Please design the roof of a terminal box that sits on a generator's alternator. Live 400 V parts lie under it, so it may come off only with a tool. Wind-blown rain must run off it and not into the joint.

The box measures 385 mm along the shaft and 440 mm across, over the outsides of its walls. All heights count from the top of its end flanges, which form the seat. The side walls end 2 mm below that seat. Pilot holes of 3.8 mm for 4.8 mm tapping screws lie in the flanges. Counted from the box's middle, they are at ±177.5 mm along the shaft, and at 0 and ±170 mm across.

The alternator shakes at 25 and 50 Hz. A fitter lifts the lid off upward. One per set, 300 sets a year.

A flat plate would let rain creep along the seat, so the lid turns down on all four sides and laps over the walls. It is one piece of 1.5 mm DC01, laser-cut, folded four times and powder-coated.

The skirts hang 12 mm below the seat. The side walls end 2 mm below it, which leaves a lap of 10 mm. Drops leave the skirt's lower edge outside the box. The folded edges also stiffen the roof's rim against shaking, but not its wide middle. Hinged along its edges, a panel of 355 x 441 mm in 1.5 mm steel rings at about 48 Hz, close to the alternator's 50 Hz. The screws clamp its ends a little, but that can't be counted on. Before the lid is made, the sheet must go up to 2.5 mm, with the inside sizes and the bend radius kept. That lifts the panel to about 80 Hz.

Inside, the skirts are 389 x 441 mm apart. That leaves 2 mm at each end wall and 0.5 mm at each side wall, so the lid drops on without force.

Six 5.5 mm holes match the pilot holes. They are 0.7 mm larger than the screws, which takes up the errors of the folded box.

As drawn, these holes let rain in: it stands round the screw heads on the flat roof and creeps past the screws onto the seat. Five of the screws need EPDM sealing washers under their heads. The powder coat also leaves the lid without a sure earth, over live 400 V parts. So the sixth screw needs a toothed washer under its head, bedded in sealant, which bites through the coat and joins the lid to the earthed box. The model below still has the 1.5 mm sheet and lacks all six washers.

The part in FreeCAD (millimetres):

```python
"""Terminal lid, drawn in the generator set's frame: x runs along the shaft, y across, z up. The box's middle is at x = 594.5, y = 0, and the seat at z = 1046."""

import FreeCAD as App
import Part
from FreeCAD import Vector
from math import sqrt

SIDES = (-1, 1)
SHEET = 1.5
BOX_X, BOX_Y, BOX_Z = (402, 787), 220, (641, 1046)
LID_SCREWS = [(x, y) for x in (BOX_X[0] + 15, BOX_X[1] - 15) for y in (-170, 0, 170)]
X, Y, Z = Vector(1, 0, 0), Vector(0, 1, 0), Vector(0, 0, 1)


def folded(u0, u1, v0, v1, t, at):
    """The section of a sheet of thickness t folded down over u0 to u1, with inside bend radius t; at(u, v) places its points."""
    r, far = t, 2 * t
    left, right, v = u0 + r, u1 - r, v1 - r  # bend centres
    k = sqrt(0.5)

    def line(a, b):
        return Part.makeLine(at(*a), at(*b))

    def arc(a, b, c):
        return Part.Arc(at(*a), at(*b), at(*c)).toShape()

    return Part.Face(Part.Wire([
        line((u0 - t, v0), (u0 - t, v)),
        arc((u0 - t, v), (left - far * k, v + far * k), (left, v1 + t)),
        line((left, v1 + t), (right, v1 + t)),
        arc((right, v1 + t), (right + far * k, v + far * k), (u1 + t, v)),
        line((u1 + t, v), (u1 + t, v0)),
        line((u1 + t, v0), (u1, v0)),
        line((u1, v0), (u1, v)),
        arc((u1, v), (right + r * k, v + r * k), (right, v1)),
        line((right, v1), (left, v1)),
        arc((left, v1), (left - r * k, v + r * k), (u0, v)),
        line((u0, v), (u0, v0)),
        line((u0, v0), (u0 - t, v0)),
    ]))


CLEAR = {4: 4.5, 5: 5.5, 6: 6.6, 8: 9, 10: 11, 12: 13.5}

(x0, x1), y, z = (x + s * 2 for x, s in zip(BOX_X, SIDES)), BOX_Y + 0.5, BOX_Z[1]

along_x = folded(-y, y, z - 12, z, SHEET, lambda u, v: Vector(x0 + 2, u, v)).extrude(X * (x1 - x0 - 4))
along_y = folded(x0, x1, z - 12, z, SHEET, lambda u, v: Vector(u, 2 - y, v)).extrude(Y * (2 * y - 4))
part = along_x.fuse(along_y).removeSplitter()
holes = [Part.makeCylinder(CLEAR[5] / 2, SHEET + 2, Vector(hx, hy, z - 1), Z) for hx, hy in LID_SCREWS]
part = part.cut(Part.makeCompound(holes))

result = part
Part.show(result)
```
